- Holds one lens of a metal eyeglass frame and carries the temple's load to the bridge.
- Datum: lens centre, x toward the temple, z up. The lens seat follows six tangent 60-degree arcs, radii 16, 36.5, 16, 27.5, 25 and 27.5 mm, from x 26.3, z 5.9, where its normal points 3 degrees above x. This flat outline is laid on a 130 mm sphere.
- Lens edge: 110-degree V with a 0.3 mm flat ridge, 0.05 mm oversize all round.
- A bought screw lock straddles the outside at normal angle 11 degrees. Its seat takes wire 2 mm deep and 1 mm wide.
- The bridge is soldered on at about 155 to 170 degrees, a nose-pad arm on the back at 186 degrees.
- The lens must go in and out without heat.
- Worst load: 1 N on the temple's end, 138 mm behind the lock.
- Sweat, rain, -10 to 50 °C. Black from the front.
- 50,000 a year, plus 50,000 mirrored.

The lock's seat settles the wire at 2 by 1 mm, so strength has to come from the material. I choose half-hard 301 stainless, which can also be sprung open for the lens without staying open. The wire is rolled with its groove and then wound on a CNC bender, since the tangent arcs have no corners. After soldering it is masked and painted black.

The groove is a matching 110-degree V, 0.5 mm deep. The lens enters it by about 0.45 mm, and 0.5 mm of metal remains behind. I cant the section 11 degrees against the sphere so that the groove lies square to the lens's axis. The outer edges are rounded to 0.3 mm.

One split, at 11 degrees, lets the ring open under the lock. Its ends stand 0.1 mm apart, which leaves the screw something to draw up. The 140 Nmm from the temple twists this thin wire hard beside its joints. I estimate an equivalent stress of 500 MPa there. The wire is rolled to a yield of about 760, but the heat of silver soldering softens it in just that place, toward 205 if it were fully annealed. So the margin is not proven, and I want it tested on a soldered frame before the wire is ordered.

The model, in CadQuery:

```python
"""Left rim."""

import math

import cadquery as cq

LENS_R = 130
OUTLINE_RADII, OUTLINE_STEP = (16, 36.5, 16, 27.5, 25, 27.5), 60
OUTLINE_START, OUTLINE_ANGLE = (26.3, 5.9), 3
RIM_T, RIM_DEPTH, RIM_EDGE = 1, 2, 0.3    # eyewire, with a V groove half as deep as it is thick
RIM_CANT = 11    # against the sphere, so that the groove lies square to the lens's axis
BEVEL_ANGLE = 110
SPLIT_ANGLE, SPLIT_GAP = 11, 0.1    # under the lock; the ends are trimmed on a master lens
SPHERE_CENTRE = cq.Vector(0, LENS_R, 0)
JOINTS = [OUTLINE_ANGLE + OUTLINE_STEP * k for k in range(len(OUTLINE_RADII) + 1)]


def on_sphere(p):
    """The point p = x + iz of the flat outline, laid on the lens's sphere; arcs stay arcs."""
    k = 1 / (1 + abs(p) ** 2 / (2 * LENS_R) ** 2)
    return cq.Vector(k * p.real, 2 * LENS_R * (1 - k), k * p.imag)


def on_rim(angle):
    """A place on the floor of the groove, in the middle of the wire: x outward, y rearward, z along the wire."""
    angle = OUTLINE_ANGLE + (angle - OUTLINE_ANGLE) % 360
    turns = [math.radians(min(joint, angle)) for joint in JOINTS]
    ways = [complex(math.cos(t), math.sin(t)) for t in turns]
    p = complex(*OUTLINE_START) + sum(r * (b - a) for r, a, b in zip(OUTLINE_RADII, ways, ways[1:]))
    out = on_sphere(p + ways[-1] / 1000) - on_sphere(p - ways[-1] / 1000)
    plane = cq.Plane(on_sphere(p), out, out.cross(SPHERE_CENTRE - on_sphere(p)))
    return plane.rotated((0, 0, -RIM_CANT))


def vee(apex, y):
    """A point on a flank of the standard V."""
    return apex - abs(y) / math.tan(math.radians(BEVEL_ANGLE / 2)), y


# The outline, opened at the split
half_gap = SPLIT_GAP / 2 / (OUTLINE_RADII[0] * math.radians(1))
ends = [SPLIT_ANGLE + half_gap, *JOINTS[1:], SPLIT_ANGLE + 360 - half_gap]
outline = cq.Wire.assembleEdges([
    cq.Edge.makeThreePointArc(*(on_rim(t).origin for t in (a, (a + b) / 2, b)))
    for a, b in zip(ends, ends[1:])
])

wire = (
    cq.Sketch()
    .rect(RIM_T, RIM_DEPTH)
    .vertices()
    .fillet(RIM_EDGE)
    .reset()
    .polygon([vee(0, y) for y in (0, RIM_DEPTH, -RIM_DEPTH, 0)], mode="s")
)

result = cq.Workplane(on_rim(ends[0])).placeSketch(wire).sweep(outline, transition="transformed")
```
